Needed: 120 a year, as the upper and lower plates of one gripping arm on a felling and log grapple.

- Datum: the arm's pivot, with x toward the tip and y toward the stem.
- A 60 mm bush housing is welded in at the pivot.
- A 35 mm link pin sits at x = 80, y = 4. Its link pulls with up to 20 kN, shared with a second plate alongside.
- A 25 mm square bar joins the two plates at x = 150, y = -4.
- The inner face is 92 mm from the arm's middle plane, and the head's frame begins at 112 mm.
- The tip must reach at least x = 430, y = 170. Stems up to 500 mm lie in the arm's hollow.
- Each plate takes up to 3 kN at its tip. The tip also digs under logs in soil and stones.

The tip's contact with soil and stones decides the material. I use 12 mm wear steel of 450 HB, laser cut and left flat, since it is hard to bend or machine.

The most strained place is about 40 mm from the tip's end, where the plate is only 18 mm deep. There 3 kN gives 0.12 kNm and about 185 MPa. That is low for this steel and leaves a reserve for a tip caught under a root.

Toward the pivot the plate deepens to about 93 mm at the spacer bar. The inner edge is hollowed with radii of 240 and 130 mm, so stems nest in it and no sharp corner starts a crack. The tip ends at x = 447 to 456 and is only about 9 mm wide, so it slips under a log.

The pivot hole is 60.2 mm, leaving 0.1 mm all round for the welded housing. The link pin's hole is 35 mm. The pin is only 0.06 mm smaller, which is closer than a laser cuts 12 mm plate, so this one hole is cut at 33 mm and bored to 35 H7 with carbide.

The model, in CadQuery:

```python
"""Wide arm plate.

The pivot is the origin. The tip lies toward -x and the stem toward -y, so the brief's x and y both change sign here.
"""

import cadquery as cq

PIN_D = 35
WELD_PLAY = 0.2
ARM_T = 12
LINK_PIN = (-80, -4)
WIDE_PLAN = [(-447, -193), (-384, -52, 240), (-190, 16, 130), (-98, -38, 90), (38, -38, 37), (38, 36, 37), (-205, 100, 190),
             (-422, -22, 240), (-456, -192)]
WIDE_BOSS_D = 60

plate = cq.Workplane("XY").polyline([corner[:2] for corner in WIDE_PLAN]).close().extrude(ARM_T)
for x, y, *radius in WIDE_PLAN:
    if radius:
        plate = plate.edges(cq.selectors.NearestToPointSelector((x, y, ARM_T / 2))).fillet(radius[0])

result = (
    plate.faces(">Z").workplane(origin=(0, 0, 0))
    .hole(WIDE_BOSS_D + WELD_PLAY)
    .pushPoints([LINK_PIN])
    .hole(PIN_D)
)
```
